Where the lead leaves a car's steering servo, water must stay out and a tug on the lead must not reach the solder joints. The lead is a ribbon of three cores, each 1.4 mm across, side by side. It passes through an aluminium wall 1.8 mm thick in a round-ended slot of 5.4 x 2.6 mm, countersunk 0.6 mm at 45 degrees on the outside. Nothing may stand out from the wall, because the servo slides into a tight opening with this end first. Inside, a circuit board lies 2.3 mm below the slot's axis. Expect mud, hosing, a dip to IP67 (1 m of water for 30 minutes) and some oil. One goes into each of 1,500 servos a year.

The seal has to press on the wall and the lead at once, so the waist is made larger than its slot: 5.7 x 2.9 mm in 5.4 x 2.6. The rubber round the cores is 0.75 mm thick and is squeezed by 0.15 mm, or 20 per cent. That closes both paths and grips the lead against a pull.

The outer head is a 45 degree cone that fills the countersink and ends flush with the wall. Inside, a flange of 6.5 x 3.7 mm, 0.8 mm thick, holds the grommet in. Its end is chamfered 0.55 mm so that it can be pushed through from outside, and it stays 0.45 mm above the board.

The passage follows the ribbon, three 1.4 mm bores joined by a web, since a plain slot would leave leaks between the cores. Nitrile rubber resists oil and water. It is compression moulded, with a loose three-core pin forming the passage.

CAD program (build123d, mm):

```python
"""Lead grommet. Along z, from the outside of the end wall inward: a countersunk head, the waist, and the inner flange."""

from build123d import *

WALL = 1.8
CORE_D = 1.4
CORE_WEB = 0.5
LEAD_SLOT = (5.4, 2.6)
SLOT_SINK = 0.6
GROMMET_RIM, GROMMET_FLANGE = 0.55, 0.8  # its inner flange
GROMMET_SQUEEZE = 0.15  # 20% of its wall: it seals on the lead and takes a pull on it


def level(z, base=0):
    """The level plane at height z, in a piece whose origin lies at height base."""
    return Plane.XY.offset(z - base)


def core_passage():
    """The three cores of the lead, side by side."""
    with BuildSketch() as plan:
        with GridLocations(CORE_D, 0, 3, 1):
            Circle(CORE_D / 2)
        Rectangle(2 * CORE_D, CORE_WEB)
    return plan.sketch


passage = True

with BuildPart() as grommet:
    for rim, start, length, taper in ((SLOT_SINK, 0, SLOT_SINK - GROMMET_SQUEEZE, 45), (GROMMET_SQUEEZE, 0, WALL, 0), (GROMMET_RIM, WALL, GROMMET_FLANGE, 0)):
        with BuildSketch(level(start)):
            SlotOverall(LEAD_SLOT[0] + 2 * rim, LEAD_SLOT[1] + 2 * rim)
        extrude(amount=length, taper=taper)
    chamfer(grommet.edges().group_by(Axis.Z)[-1], GROMMET_RIM)
    if passage:
        extrude(core_passage(), WALL + GROMMET_FLANGE, mode=Mode.SUBTRACT)

result = grommet.part
```
